The toe of a robot's foot hangs on a flat leaf spring. This part joins the spring to the sole. Datum: the ankle axis, y forward, z up.

- Leaf spring: 28 mm wide, 3 mm thick, underside at z = −46, ending at y = 57. Three M3 screws come down through it at y = 52, x = −9, 0 and 9.
- Sole plate below, its top at z = −60, 54 mm wide and ending at y = 92. It has M3 threads at x = ±17, y = 70 and 79, for screws put in from above.
- Load: 500 N upward at y = 79 in a hard landing.
- The foot tips forward over the toe at push-off.
- It sits at the far end of a swinging leg, so grams matter.
- Yearly need: two.

Spring and sole lie 14 mm apart in height, so the part is a step: a block 28 mm wide and 10 mm long up to the spring, and a 5 mm tongue, 54 mm wide, out to the toe. I mill it from one piece of 7075-T6.

The tongue is most stressed where it leaves the block. There 500 N at 22 mm makes 11 N m. Counting only the block's 28 mm width, that is 94 MPa. Seen from above, fillets of 3.5 mm ease the inner corners.

The same 11 N m tries to pry the block off the spring about its front edge, 5 mm from the screws. Each of the three then pulls 730 N, so their threads go 9 mm deep.

The upper front edge is bevelled by 3.5 mm.

CAD program (CadQuery, mm):

```python
"""Toe bracket."""

import cadquery as cq

ANKLE_HEIGHT = 67
PITCH = {2: 0.4, 3: 0.5, 4: 0.7, 5: 0.8, 6: 1.0}
CLEAR = {2: 2.4, 3: 3.4, 4: 4.5, 6: 6.6}
TONGUE_X = 14
LEAF_Z = -46
LEAF_END = 57
LEAF_ROWS = (30, 52)
LEAF_X = (-9, 0, 9)
SOLE_T = 5
SOLE_BEVEL = 3.5
PAD_PLATE_T = 3
PAD_T = 4
TOE = (27, 92, 26)
TOE_SCREWS = [(x, y) for x in (-17, 17) for y in (70, 79)]


def tapped(body, points, z, m, depth):
    """Blind threads, with the tap drill three pitches deeper."""
    return (
        body.copyWorkplane(cq.Workplane("XY", origin=(0, 0, z)))
        .pushPoints(points)
        .hole(m, depth)
        .pushPoints(points)
        .hole(m - PITCH[m], depth + 3 * PITCH[m])
    )


SOLE_Z = PAD_T + PAD_PLATE_T - ANKLE_HEIGHT

half, end, _ = TOE
top = SOLE_Z + SOLE_T

bracket = (
    cq.Workplane("XY", origin=(0, 0, SOLE_Z))
    .polyline([
        (TONGUE_X, LEAF_END - 10),
        (TONGUE_X, LEAF_END),
        (half, LEAF_END),
        (half, end),
        (-half, end),
        (-half, LEAF_END),
        (-TONGUE_X, LEAF_END),
        (-TONGUE_X, LEAF_END - 10),
    ])
    .close()
    .extrude(SOLE_T)
)
bracket = (
    bracket.edges("|Z")
    .edges(cq.selectors.BoxSelector(
        (-TONGUE_X - 1, LEAF_END - 1, SOLE_Z - 1),
        (TONGUE_X + 1, LEAF_END + 1, top + 1),
    ))
    .fillet(3.5)
)
bracket = bracket.faces(">Y").edges(">Z").chamfer(SOLE_BEVEL)

leaf = (
    cq.Workplane("XY", origin=(0, LEAF_END - 5, SOLE_Z))
    .box(2 * TONGUE_X, 10, LEAF_Z - SOLE_Z, centered=(True, True, False))
)
bracket = bracket.union(leaf)

bracket = tapped(bracket, [(x, LEAF_ROWS[1]) for x in LEAF_X], LEAF_Z, 3, 9)
bracket = (
    bracket.copyWorkplane(cq.Workplane("XY", origin=(0, 0, top)))
    .pushPoints(TOE_SCREWS)
    .hole(CLEAR[3], SOLE_T)
)

result = bracket
```
